Needed: the rod between a gripper's crank and one of its jaws. There are two in each gripper, so 6,000 a year.

The pivots are 28 mm apart. Each is a brass bush, 4.5 mm in diameter and 3.2 mm long, between a flat face below and a 5.5 mm flange above. The rod swings on both through part of a turn at each grip, without oil, indoors.

It pulls the jaw shut and pushes it open. The worst load is 136 N, when something blocks the jaws while they are wide open. The crank's flat top passes directly underneath, so the underside must be flat.

Dry swinging on brass suits acetal, and a simple moulding suits the number. The link is 3 mm thick, which leaves 0.2 mm of end play on the bush. The eyes are 4.7 mm, 0.2 mm over the bush, with a small countersink as lead-in. The flange still overlaps the eye and keeps the link on.

The body is 8 mm wide and bows 4 mm off the straight line. The bow adds bending: 136 × 4 = 544 N mm on a 3 x 8 mm section is 17 MPa, and the direct pull adds 6 MPa. At 23 MPa it is well under acetal's 60 MPa or so. Pressure on the bush is 136/(4.5 × 3) = 10 MPa.

The whole link lies in one half of the mould, with 1.2° of draft on its sides. The underside is plain. Two shallow seats on the top face take the ejectors.

CAD program (CadQuery, mm):

```python
"""Link."""

import math

import cadquery as cq

LEAD_IN = 0.3
DRAFT = 0.6
LINK_L, LINK_T, LINK_W, LINK_BOW, LINK_HOLE = 28, 3, 8, 4, 4.7
EJECTOR_D = 2.6
EJECTOR_DEPTH = 0.1

# the bow's centre line is an arc through both hole centres
BOW_R = ((LINK_L / 2) ** 2 + LINK_BOW**2) / (2 * LINK_BOW)
BOW_ANGLE = math.asin(LINK_L / 2 / BOW_R)  # half the arc's angle


def bow(u, offset=0):
    """The point at the fraction u of the bow, offset outwards."""
    a = (2 * u - 1) * BOW_ANGLE
    r = BOW_R + offset
    return (LINK_L / 2 + r * math.sin(a), LINK_BOW - BOW_R + r * math.cos(a))


w = LINK_W / 2
cap_x, cap_y = w * math.cos(BOW_ANGLE), w * math.sin(BOW_ANGLE)

link = (
    cq.Workplane("XY")
    .moveTo(*bow(0, w))
    .threePointArc(bow(0.5, w), bow(1, w))
    .threePointArc((LINK_L + cap_x, -cap_y), bow(1, -w))
    .threePointArc(bow(0.5, -w), bow(0, -w))
    .threePointArc((-cap_x, -cap_y), bow(0, w))
    .close()
    .extrude(LINK_T, taper=2 * DRAFT)
)
link = (
    link.faces(">Z")
    .workplane(origin=(0, 0, LINK_T))
    .pushPoints([(0, 0), (LINK_L, 0)])
    .cskHole(LINK_HOLE, LINK_HOLE + LEAD_IN, 60)
)
link = (
    link.faces(">Z")
    .workplane(origin=(0, 0, LINK_T))
    .pushPoints([bow(u) for u in (0.18, 0.82)])  # the ejectors' seats
    .circle(EJECTOR_D / 2)
    .cutBlind(-EJECTOR_DEPTH)
)

result = link
```
